This housing of an air-driven separator guides two 10 mm square plungers at x ±15, z 9.5, measured from its front face (y = 0), centre line and mounting plane. Behind them 14 mm pistons on 6 mm rods travel 20 mm from a bush at y 42.5, with a 6 × 9 seal ahead and a 15 mm cap on a 16 mm circlip at y 77.3; a 5.9 mm square lock bar crosses at y 6.5 beneath a 4.5 mm cover plate on four M4 screws (x ±23, y 10 and 25). M5 ports on top and behind each feed one front and the opposite rear chamber at 8 bar, type 8 switches line both sides, fixings at y 29.5 and 59.5 take M4 from above, M5 from below and 7 H7 sleeves, a plunger presses 465 N on the front edge, stops land with 1.2 kN, and 2,000 are needed yearly. A 3 mm restrictor, 4 mm long with a 0.6 mm hole, is pressed into each line to a rear chamber, its inner end 26 mm in from the side face, and a 3.06 mm plug, 5 mm long, is pressed in flush with that face to close the line.

At 2,000 a year an extrusion die pays, and the section brings both switch slots with it. I saw 6063-T6 to 80 mm, mill it, bore it from the rear, hone it and hard anodise it for wear. The section is 60 × 19 mm.

The ways are milled from above, open at the front, with a wider run-out at the rear for the cutter. A 0.6 mm groove vents the room behind each plunger. Each bore steps outward to the rear, 14, 15, then 16 mm, with 30° cones, so no seal scrapes an edge behind its place. The 14 mm lengths are cut 0.03 mm over size because the anodic layer takes 0.025 mm back.

The two cross drillings run 5.5 mm above and below the axes, so the air lines pass each other. The galleries slant to miss the rear fixing. The tightest spot is beside the cover screws: 0.5 mm from thread to switch slot. A pocket in the web saves weight and stores grease for the lock bar.

The part in build123d (millimetres):

```python
"""Body."""

from math import radians, tan
from build123d import *

body_w, body_l, body_h = 60, 80, 19
axis_x, axis_z = 15, body_h / 2
stroke = 20
edge_break = 0.3
hole_break = 0.2
coat_room = 0.03  # cylinders and sleeve recesses are cut over size; the anodic layer takes 0.025 back
SIDES = (-1, 1)  # plunger A on the left, B on the right
slot_h, slot_mouth, slot_depth, slot_lip, slot_r = 6.6, 5.5, 4.5, 1.3, 0.2
cover_t = 4.5
step_y, step_z = 36.5, body_h - cover_t
screw_x, screw_ys = 23, (10, 25)
screw_spots = [(s * screw_x, y) for s in SIDES for y in screw_ys]
screw_d = 4
screw_core, screw_thread, screw_drilled = 3.3, 9, 10.5
way = 10
runout_w, runout_l, runout_r = 12, 6, 2.6  # cutter run-out and grease store behind each way
runout_y = step_y - runout_l / 2
vent_w, vent_depth = 3, 0.6  # groove that vents the room behind the plunger
lock_y, lock_pocket = 6.5, 6
web_pocket_w, web_pocket_l, web_pocket_y, web_pocket_depth, web_pocket_r = 14, 11, 18, 12, 3  # lightens the web and stores the lock's grease
grease_w, grease_depth = 3, 1.5  # channel from that store, under the lock bar, to both ways
mount_ys = (29.5, 59.5)
mount_cbore_d = 7.4
mount_thread, sleeve_d, sleeve_depth = 9.7, 7, 1.6
recess_d = sleeve_d + coat_room
recess_rough_d, recess_rough_depth = 6.8, 2.2  # chip room under the reamer
m5_d = 5
m5_core = 4.2
port_x, port_y = 6, 43.5
port_thread, port_drilled = 5, 6.2
rear_port_spots = {-1: (-4, 14.5), 1: (3.5, 5.5)}  # x, z: 10 mm fittings clear each other and the machine's plate
rear_port_thread = 6.3
rear_port_drilled = 8.5
cross_y, cross_rise = 73.5, 5.5
cross_d, cross_depth = 2.9, 32.5  # the left one lies low
plug_d = 3
plug_grip = 0.03
plug_seat_d, plug_seat_depth = plug_d + plug_grip, 13  # reamed through to the cap's seat
gallery_ds, gallery_depth = {-1: 3.2, 1: 3.3}, 35.7
gallery_slants = {-1: (2.7, 9), 1: (7, 4)}  # outward and downward, between the rear mounting hole and the cylinder
well_d, well_depth, well_slant = 2, 10.5, 7.5  # from a top port down to its gallery, leaning to the rear
restrictor_seat_d, restrictor_seat_depth = plug_d - plug_grip, 26  # reamed
throttle_d, throttle_depth, throttle_slant, throttle_offset = 0.6, 2.6, 25, 1.5  # outward from the floor of a top port
bore_d = 14
floor_y, rod_hole_d = 42.5, 6.6
gland_d, gland_l, gland_lead = 9, 2.7, 0.3  # takes a 6 x 9 lip seal
bush_seat_d, barb_groove_d, barb_groove_w = 13, 13.7, 1.1
seat_d, clip_bore_d = 15, 16  # the bore steps up, so each seal passes the edges behind its place untouched
lead_angle, lead_ahead = 30, 0.4  # a cone at each step leads the seal in
clip_groove_d, clip_groove_w, clip_margin = 16.8, 1.1, 1.7  # DIN 472 groove for a 16 bore
bush_l = 2.3
disc_t = 1.7
magnet_t = 2
hub_l = magnet_t + 0.15  # the rod clamps the hub, not the magnet
guide_l = 1.85
piston_land = 0.9
seal_groove_w = 1.85
piston_l = hub_l + guide_l + seal_groove_w + 2 * piston_land
cap_y = floor_y + disc_t + piston_l + stroke
lead_slope = tan(radians(lead_angle))
honed_d = bore_d + coat_room
lead_y = cap_y - lead_ahead
seat_y = lead_y + (seat_d - honed_d) / 2 / lead_slope
clip_groove_y = body_l - clip_margin - clip_groove_w
seat_end_y = clip_groove_y - (clip_bore_d - seat_d) / 2 / lead_slope
bush_y = floor_y - bush_l
gland_y = bush_y - gland_l
UP = (Align.CENTER, Align.CENTER, Align.MIN)
BACK = (Align.CENTER, Align.MIN)


def point(d):
    """Length of a 118 degree drill point."""
    return d / 2 / tan(radians(59))


def top_port(side):
    """Mouth and direction of a top port."""
    return (side * port_x, port_y, body_h), (0, 0, -1)


def well(side):
    """Start and direction of the drilling through the tip of a top port's floor to its gallery."""
    rearward = tan(radians(well_slant))
    return (side * port_x, port_y - rearward * point(m5_core), body_h - port_drilled), tuple(Vector(0, rearward, -1).normalized())


def throttle(side):
    """Start and direction of the hole from a top port's floor into the rod chamber of its side."""
    outward = side * tan(radians(throttle_slant))
    return (side * (port_x + throttle_offset), port_y, body_h - port_drilled), tuple(Vector(outward, 0, -1).normalized())


def rear_port(side):
    """Mouth and direction of a rear port: the left one high, the right one low."""
    x, z = rear_port_spots[side]
    return (x, body_l, z), (0, -1, 0)


def gallery(side):
    """Mouth and direction of the drilling from a rear port to the top port of its side."""
    outward, downward = (tan(radians(angle)) for angle in gallery_slants[side])
    drift = Vector(side * outward, 0, -downward)
    mouth, inward = map(Vector, rear_port(side))
    return tuple(mouth - drift * rear_port_thread / 2), tuple((inward + drift).normalized())


def cross_drilling(side):
    """Mouth and direction of the drilling through a cap's seat to the rear port of the other side."""
    return (side * body_w / 2, cross_y, axis_z + side * cross_rise), (-side, 0, 0)


def turned(profile):
    """A solid of revolution about z, from (radius, z) corners."""
    with BuildPart(mode=Mode.PRIVATE) as solid:
        with BuildSketch(Plane.XZ):
            Polygon(*profile, align=None)
        revolve(axis=Axis.Z)
    return solid.part


def drilled(d, depth, thread_d=None, thread_l=None, flat=False):
    """The room of a drilled hole along +z, flat or with the drill's point beyond its depth; tapped and countersunk if a thread is given."""
    mouth = [(d / 2, 0)]
    if thread_d:
        r = thread_d / 2
        mouth = [(r + hole_break, 0), (r, hole_break), (r, thread_l), (d / 2, thread_l)]
    return turned([(0, 0), *mouth, (d / 2, depth), (0, depth if flat else depth + point(d))])


def into(mouth, direction):
    return Plane(origin=mouth, z_dir=direction).location


def body_section(stock=0):
    """The extruded section, with stock on the mounting face."""
    with BuildSketch(mode=Mode.PRIVATE) as section:
        with Locations((0, -stock)):
            Rectangle(body_w, body_h + stock, align=BACK)
        fillet(section.vertices().group_by(Axis.Y)[-1], edge_break)
        chamfer(section.vertices().group_by(Axis.Y)[0], edge_break)
        for side in SIDES:
            with Locations((side * (body_w - slot_depth - slot_lip) / 2, axis_z)):
                Rectangle(slot_depth - slot_lip, slot_h, mode=Mode.SUBTRACT)
            with Locations((side * body_w / 2, axis_z)):
                Rectangle(slot_depth, slot_mouth, mode=Mode.SUBTRACT)
        fillet([v for v in section.vertices() if abs(v.Y - axis_z) < slot_h], slot_r)
    return section.sketch


def way_outline(overrun=0):
    """One way and its run-out from above, with a chamfered mouth at the front face."""
    flank = [(way / 2 + hole_break + overrun, -overrun), (way / 2, hole_break), (way / 2, runout_y)]
    with BuildSketch(mode=Mode.PRIVATE) as outline:
        Polygon(*flank, *[(-x, y) for x, y in reversed(flank)], align=None)
        with Locations((0, runout_y)):
            RectangleRounded(runout_w, runout_l, runout_r)
    return outline.sketch


def cylinder_room():
    """Rod hole, seal gland, bush seat, bore, cap seat and circlip groove."""
    barb_y, margin_y = bush_y + barb_groove_w, body_l - clip_margin
    return turned([
        (0, step_y - 1), (rod_hole_d / 2, step_y - 1), (rod_hole_d / 2, gland_y),
        (gland_d / 2, gland_y), (gland_d / 2, bush_y - gland_lead / lead_slope), (gland_d / 2 + gland_lead, bush_y),
        (barb_groove_d / 2, bush_y), (barb_groove_d / 2, barb_y), (bush_seat_d / 2, barb_y),
        (bush_seat_d / 2, floor_y - edge_break), (bush_seat_d / 2 + edge_break, floor_y),
        (honed_d / 2, floor_y), (honed_d / 2, lead_y), (seat_d / 2, seat_y), (seat_d / 2, seat_end_y),
        (clip_bore_d / 2, clip_groove_y), (clip_groove_d / 2, clip_groove_y), (clip_groove_d / 2, margin_y), (clip_bore_d / 2, margin_y),
        (clip_bore_d / 2, body_l - hole_break / lead_slope), (clip_bore_d / 2 + hole_break, body_l), (0, body_l)])


step, top = Plane.XY.offset(step_z), Plane.XY.offset(body_h)
with BuildPart() as body:
    extrude(Plane.XZ * body_section(), amount=body_l, dir=(0, 1, 0))
    # Step for the cover
    with BuildSketch(step):
        Rectangle(body_w, step_y, align=BACK)
    extrude(amount=cover_t, mode=Mode.SUBTRACT)
    # Ways, their run-outs and vents
    with BuildSketch(step):
        with GridLocations(2 * axis_x, 0, 2, 1):
            add(way_outline())
    extrude(amount=-way, mode=Mode.SUBTRACT)
    with BuildSketch(step.offset(-way)):
        with GridLocations(2 * axis_x, 0, 2, 1):
            SlotCenterPoint((0, 0), (0, runout_y), vent_w)
    extrude(amount=-vent_depth, mode=Mode.SUBTRACT)
    # Lock pocket, grease store and grease channel in the web
    with BuildSketch(step):
        with Locations((0, lock_y)):
            Rectangle(2 * axis_x, lock_pocket)
    extrude(amount=-lock_pocket, mode=Mode.SUBTRACT)
    with BuildSketch(step):
        with Locations((0, web_pocket_y)):
            RectangleRounded(web_pocket_w, web_pocket_l, web_pocket_r)
    extrude(amount=-web_pocket_depth, mode=Mode.SUBTRACT)
    with BuildSketch(step):
        with Locations((0, lock_y)):
            Rectangle(2 * axis_x, grease_w)
            Rectangle(grease_w, web_pocket_y - lock_y, align=BACK)
    extrude(amount=-lock_pocket - grease_depth, mode=Mode.SUBTRACT)
    # Cylinders
    with Locations(*[into((s * axis_x, 0, axis_z), (0, 1, 0)) for s in SIDES]):
        add(cylinder_room(), mode=Mode.SUBTRACT)
    # Ports and air ways
    with Locations(*[into(*top_port(s)) for s in SIDES]):
        add(drilled(m5_core, port_drilled, m5_d, port_thread), mode=Mode.SUBTRACT)
    with Locations(*[into(*well(s)) for s in SIDES]):
        add(drilled(well_d, well_depth), mode=Mode.SUBTRACT)
    with Locations(*[into(*throttle(s)) for s in SIDES]):
        add(drilled(throttle_d, throttle_depth), mode=Mode.SUBTRACT)
    with Locations(*[into(*rear_port(s)) for s in SIDES]):
        add(drilled(m5_core, rear_port_drilled, m5_d, rear_port_thread, flat=True), mode=Mode.SUBTRACT)
    for side in SIDES:
        with Locations(into(*gallery(side))):
            add(drilled(gallery_ds[side], gallery_depth), mode=Mode.SUBTRACT)
    with Locations(*[into(*cross_drilling(s)) for s in SIDES]):
        add(drilled(cross_d, cross_depth), mode=Mode.SUBTRACT)
        Cylinder(restrictor_seat_d / 2, restrictor_seat_depth, align=UP, mode=Mode.SUBTRACT)
        Cylinder(plug_seat_d / 2, plug_seat_depth, align=UP, mode=Mode.SUBTRACT)
    # Threads for the cover screws
    with Locations(*[into((x, y, step_z), (0, 0, -1)) for x, y in screw_spots]):
        add(drilled(screw_core, screw_drilled, screw_d, screw_thread), mode=Mode.SUBTRACT)
    # Mounting holes
    with Locations(*[(0, y, 0) for y in mount_ys]):
        Cylinder(m5_core / 2, body_h, align=UP, mode=Mode.SUBTRACT)
        Cylinder(m5_d / 2, mount_thread, align=UP, mode=Mode.SUBTRACT)
        Cylinder(recess_rough_d / 2, recess_rough_depth, align=UP, mode=Mode.SUBTRACT)
        Cylinder(recess_d / 2, sleeve_depth, align=UP, mode=Mode.SUBTRACT)
        Cone(recess_d / 2 + edge_break, recess_d / 2, edge_break, align=UP, mode=Mode.SUBTRACT)
    with Locations(top), Locations((0, mount_ys[1])):
        CounterSinkHole(mount_cbore_d / 2, mount_cbore_d / 2 + hole_break, cover_t, 90)

result = body.part
```
